- Cross member at the front and rear of a field rover's frame; it ties the two side members together and carries equipment.
- Datum: centre line of the left side member. The right one is at 1540 mm. Each ends square against this part, 40 wide and 80 high, with two M8 threads one above the other, 40 apart.
- Outside, at each corner, lies a 12 mm plate whose two screws pass through this part into those threads.
- From below, a 45 degree brace meets it near each end. Its 10 mm pin enters 27 mm deep, at 206.7 and 1333.3 mm. It pushes along the member with up to 3.1 kN.
- Crews must be able to fix lamps, racks and a 22 kg battery's shelf anywhere along it with M8 hardware, and move them later.
- Outdoors, dust and mud; people handle the ends.
- 6 a year.

Equipment that moves along the rail calls for slots, so I saw this from 40 x 80 slot-8 profile in 6063-T6, set on edge to match the side members. No hole then has to be drilled for a lamp or a shelf.

The length is 1580 mm: 1540 between the side members plus half their width at each end, which brings the ends flush. Two plain 9 mm holes at each corner, 20 mm from the end and 40 apart, let the long M8 screws through to the side members' threads.

Each brace pushes with 3.1 kN along the slot, more than I want to leave to the friction of a screw and slot nut. A 10 mm hole, 29 mm deep, takes its pin from below, past the slot and into the profile's core, with 2 mm to spare beyond it.

Both sawn ends lie open to the hand, so they get a 0.3 mm edge break. Front and rear are the same piece.

CAD program (build123d, mm):

```python
"""End rail. z runs along it from a sawn end, so the centre line of the left side member lies at z = 20; y points up."""

import math
from build123d import *

PROFILE = 40
HALF = PROFILE / 2
PROFILE_R = 3
SLOT, LIP, SLOT_DEEP, SLOT_WIDE, SLOT_FLOOR = 8.1, 4.5, 12.2, 20, 12
CORE = 6.8  # tapping size for M8
VOID, PROFILE_WALL = 5.5, 2
END_TAP = 24
SINK_D, SINK_DEEP = 18.5, 10  # a countersunk head passes the lips and bears on the profile's core
CLEAR = {3: 3.4, 4: 4.5, 5: 5.5, 6: 6.6, 8: 9, 10: 11, 14: 15.5}  # clearance holes
EDGE_BREAK = 0.3  # on the open edges of pieces that are too long for the tumbler
TRACK = 1540
END_RAIL = TRACK + PROFILE
END_BRACE_LEG, SIDE_BRACE_LEG = 215, 200  # under the end rails and under the side rails
END_BRACE, SIDE_BRACE = (leg - HALF * math.sqrt(2) for leg in (END_BRACE_LEG, SIDE_BRACE_LEG))  # from the corner to the middle of each mitre
PIN_HOLE = 29
SPRING_PIN_D = 10  # nominal diameter: that of the drilled hole
SUB = Mode.SUBTRACT


def sin(angle):
    return math.sin(math.radians(angle))


def cos(angle):
    return math.cos(math.radians(angle))


def at(origin, z=(0, 0, 1), x=None):
    """A place, from its origin and the ways its z and x point."""
    return Plane(origin, x_dir=x, z_dir=z).location if x is not None else Plane(origin, z_dir=z).location


def t_slot_section(cells=1):
    floor, under = HALF - SLOT_DEEP, HALF - LIP
    side = [(SLOT / 2, HALF + 1), (SLOT / 2, under), (SLOT_WIDE / 2, under), (SLOT_WIDE / 2, floor + (SLOT_WIDE - SLOT_FLOOR) / 2), (SLOT_FLOOR / 2, floor)]
    with BuildSketch() as slot:
        Polygon(*side, *[(-x, y) for x, y in side[::-1]], align=None)
    reach = HALF * (cells - 1)
    with BuildSketch() as section:
        RectangleRounded(PROFILE, cells * PROFILE, PROFILE_R)
        with GridLocations(0, PROFILE, 1, cells):
            Circle(CORE / 2, mode=SUB)
            add(slot.sketch, rotation=90, mode=SUB)
            add(slot.sketch, rotation=-90, mode=SUB)
        with Locations(Pos(0, reach), Pos(0, -reach) * Rot(0, 0, 180)):
            add(slot.sketch, mode=SUB)
        corners = PROFILE - 2 * PROFILE_WALL - VOID
        with GridLocations(corners, corners + 2 * reach, 2, 2):
            Rectangle(VOID, VOID, mode=SUB)
        if cells == 2:
            waist = HALF - SLOT_WIDE / 2 - 2.5
            quarter = [(SLOT_FLOOR / 2, SLOT_DEEP), (SLOT_FLOOR / 2 + SLOT_DEEP - waist, waist), (HALF - 2.5, waist)]
            right = quarter + [(x, -y) for x, y in quarter[::-1]]
            Polygon(*right, *[(-x, y) for x, y in right[::-1]], align=None, mode=SUB)
    return section.sketch


def profile(length, cells=1, tapped=(), cross_holes=(), mitres=(0, 0), bolt_holes=(), pins=()):
    """A sawn length along z. tapped: the ends whose cores take M8; cross_holes: (y, z), countersunk from +x; mitres: about y, at each end;
    bolt_holes: (y, z), plain; pins: where a brace's pin enters."""
    with BuildPart() as bar:
        extrude(t_slot_section(cells).moved(Pos(0, 0, -PROFILE)), length + 2 * PROFILE, dir=(0, 0, 1))
        split(bisect_by=Plane((0, 0, 0), z_dir=(-sin(mitres[0]), 0, cos(mitres[0]))))
        split(bisect_by=Plane((0, 0, length), z_dir=(sin(mitres[1]), 0, -cos(mitres[1]))))
        for end in tapped:
            with Locations(at((0, 0, end), (0, 0, 1 if end else -1), (1, 0, 0))), GridLocations(0, PROFILE, 1, cells):
                Hole(4, END_TAP)
        for y, z in cross_holes:
            with Locations(at((HALF, y, z), (1, 0, 0))):
                Hole(SINK_D / 2, SINK_DEEP)
            with Locations(at((HALF - SINK_DEEP, y, z), (1, 0, 0))):
                CounterSinkHole(CLEAR[8] / 2, SINK_D / 2, PROFILE, counter_sink_angle=90)
        for y, z in bolt_holes:
            with Locations(at((HALF, y, z), (1, 0, 0))):
                Hole(CLEAR[8] / 2, PROFILE)
        for seat in pins:
            with Locations(seat):
                Hole(SPRING_PIN_D / 2, PIN_HOLE)
    return bar.part


END_RAIL_HOLES = [(y, z) for y in (-HALF, HALF) for z in (HALF, END_RAIL - HALF)]
END_RAIL_PINS = [at((0, -PROFILE, z), (0, -1, 0)) for z in (PROFILE + END_BRACE, END_RAIL - PROFILE - END_BRACE)]
sawn = profile(END_RAIL, 2, bolt_holes=END_RAIL_HOLES, pins=END_RAIL_PINS)

with BuildPart() as bar:
    add(sawn)
    ends = bar.faces().filter_by(Axis.Z).sort_by(Axis.Z)
    chamfer(ends[0].edges() + ends[-1].edges(), EDGE_BREAK)

result = bar.part
```
